This part hangs a servo motor under a robot's gearbox and closes the oil bath there. In mm from the motor's axis, with X towards the driven wheel:
- Motor: 2 kg, 55 square flange, 40 pilot 2.5 high, four 5.5 holes on a 63 circle. It brings its own seals against the oil: one on its shaft, and an O-ring in its flange round the pilot.
- Its pinion, 20 across at the hub, enters the gearbox and must mesh with a wheel at X 42, with 0.07 backlash.
- Gearbox underside: an opening within X −14 to 82 and Y ±40; M5 threads at X −25, 8 and 77, Y ±43; 5 mm dowels at (89, −22) and (−27, 0).
- A rubber gasket, 1 thick and 5.7 wide, runs round the opening.
- Peak motor torque about 3 N m.
- The oil is drained from below, and the motor is changed without opening the bath's joint.
- 1,500 a year.

Mesh depends on where the motor sits, so nothing soft may lie between plate and gearbox. The plate bears metal to metal and two dowels place it. The gasket lies in a recess 0.8 mm deep, which squeezes it by 20% and no more.

It is 130 × 104 mm, laser-cut from 15 mm aluminium 6061-T6 and milled to 14. A 40.04 mm bore centres the motor, and a 24 mm hole passes the pinion.

The four motor threads are blind: drilled about 11 mm deep, they leave nearly 2 mm of metal under the oil. The motor thus comes off on its own screws while the six plate screws stay tight. Their heads are sunk 9 mm, which leaves 5 mm of plate under each. An M8 drain goes through at X 64, with a wider mouth on the oil side.

The part in FreeCAD (millimetres):

```python
"""J4 motor plate. The motor's axis stands at X 158, Y 22; the motor's face is at Z 0, and the gearbox bears on Z 14."""

import math

import FreeCAD as App
import Part
from FreeCAD import Vector


def polar(d, angle, at=(0, 0)):
    return at[0] + d / 2 * math.cos(math.radians(angle)), at[1] + d / 2 * math.sin(math.radians(angle))


def circle_of(d, count, first=0, at=(0, 0)):
    return [polar(d, first + 360 * k / count, at) for k in range(count)]


def grid(us, vs):
    return [(u, v) for u in us for v in vs]


def oblong(u0, u1, v0, v1, r=0):
    return [(u0, v0, r), (u1, v0, r), (u1, v1, r), (u0, v1, r)]


LEAD = 0.5
GASKET_GAP = 0.8
SLIP = 0.04
PITCH = {3: 0.5, 4: 0.7, 5: 0.8, 6: 1, 8: 1.25, 10: 1.5, 12: 1.75, 14: 2, 16: 1.5, 20: 1.5, 32: 1.5}  # from M16 on, the fine threads of glands and sight glasses
CLEAR = {3: 3.4, 4: 4.5, 5: 5.5, 6: 6.6, 8: 9, 10: 11, 12: 13.5, 14: 15.5, 16: 18}
DRILL_POINT = 140
SMALL_MOTOR_PILOT, SMALL_MOTOR_SPIGOT, SMALL_MOTOR_CIRCLE = 40, 2.5, 63
J4_CROWN_OFFSET = -22
MOTOR_PINION_MODULE, MOTOR_PINION_COUNT, J4_WHEEL_COUNT = 0.7, 12, 108
PINION_HUB = 20
J4_SHAFT_AT = (200, -J4_CROWN_OFFSET)
J4_MOTOR_AT = (J4_SHAFT_AT[0] - MOTOR_PINION_MODULE * (MOTOR_PINION_COUNT + J4_WHEEL_COUNT) / 2, J4_SHAFT_AT[1])
J4_PLATE_TOP = 14
J4_MOTOR_SCREWS = circle_of(SMALL_MOTOR_CIRCLE, 4, 45, J4_MOTOR_AT)
J4_PLATE = oblong(124, 254, -30, 74, 12)
J4_PLATE_SCREWS, J4_PLATE_DOWELS = grid((133, 166, 235), (-21, 65)), [(247, 0), (131, 22)]
J4_RECESS = [(138, -16, 16), (174, -16, 0), (184, -24, 12), (246, -24, 44),
             (246, 68, 44), (184, 68, 12), (174, 60, 0), (138, 60, 16)]
J4_DRAIN = (222, 22)


def outline(corners, level=0):
    """A face of straight lines with rounded corners."""
    spots, turns, edges = [Vector(u, v, level) for u, v, r in corners], [], []
    for k, (here, corner) in enumerate(zip(spots, corners)):
        r = corner[2]
        if not r:
            turns.append([here])
            continue
        a = (spots[k - 1] - here).normalize()
        b = (spots[(k + 1) % len(spots)] - here).normalize()
        half = a.getAngle(b) / 2
        middle = (a + b).normalize()
        turns.append([here + a * (r / math.tan(half)), here + middle * (r / math.sin(half) - r), here + b * (r / math.tan(half))])
    for turn, following in zip(turns, turns[1:] + turns[:1]):
        if len(turn) > 1:
            edges.append(Part.Arc(*turn).toShape())
        edges.append(Part.LineSegment(turn[-1], following[0]).toShape())
    return Part.Face(Part.Wire(edges))


def pilot(d, depth, kind):
    """Diameter and depth of the drill that goes ahead of a tap or reamer."""
    return (d - PITCH[d], depth + 2 * PITCH[d]) if kind == "tap" else (round(d - 0.2, 1), depth + 1)


def holes(way, level, at, d, depth, kind="flat"):
    """Cutters for holes that go down from a level, along the given way."""
    cutters = []
    for u, v in at:
        mouth = Vector(u, v, level)
        cutters.append(Part.makeCylinder(d / 2, depth + 1, mouth - way, way))
        if kind in ("tap", "ream"):
            drill, deep = pilot(d, depth, kind)
            tip = drill / 2 / math.tan(math.radians(DRILL_POINT / 2))
            cutters.append(Part.makeCylinder(drill / 2, deep + 1, mouth - way, way))
            cutters.append(Part.makeCone(drill / 2, 0, tip, mouth + way * deep, way))
    return cutters


UP, DOWN = Vector(0, 0, 1), Vector(0, 0, -1)

piece = outline(J4_PLATE).extrude(Vector(0, 0, J4_PLATE_TOP))

# Gasket recess
cuts = [outline(J4_RECESS, J4_PLATE_TOP - GASKET_GAP).extrude(Vector(0, 0, GASKET_GAP + 1))]
# Pinion way
cuts += holes(DOWN, J4_PLATE_TOP, [J4_MOTOR_AT], PINION_HUB + 4, J4_PLATE_TOP + 1)
# Drain mouth
cuts += holes(DOWN, J4_PLATE_TOP, [J4_DRAIN], 12, 3)
# Dowels
cuts += holes(DOWN, J4_PLATE_TOP, J4_PLATE_DOWELS, 5.03, 6, "ream")
# Screws
cuts += holes(DOWN, J4_PLATE_TOP, J4_PLATE_SCREWS, CLEAR[5], 15)
# Screw heads
cuts += holes(UP, 0, J4_PLATE_SCREWS, 9.5, 9)
# Motor pilot
r = (SMALL_MOTOR_PILOT + SLIP) / 2
cuts += holes(UP, 0, [J4_MOTOR_AT], 2 * r, SMALL_MOTOR_SPIGOT + 0.5)
cuts.append(Part.makeCone(r + LEAD, r, LEAD, Vector(*J4_MOTOR_AT, 0)))
# Motor screws
cuts += holes(UP, 0, J4_MOTOR_SCREWS, 5, 9, "tap")
# Oil drain
cuts += holes(UP, 0, [J4_DRAIN], 8, 13.5, "tap")

for cut in cuts:
    piece = piece.cut(cut)

result = piece.removeSplitter()
Part.show(result)
```
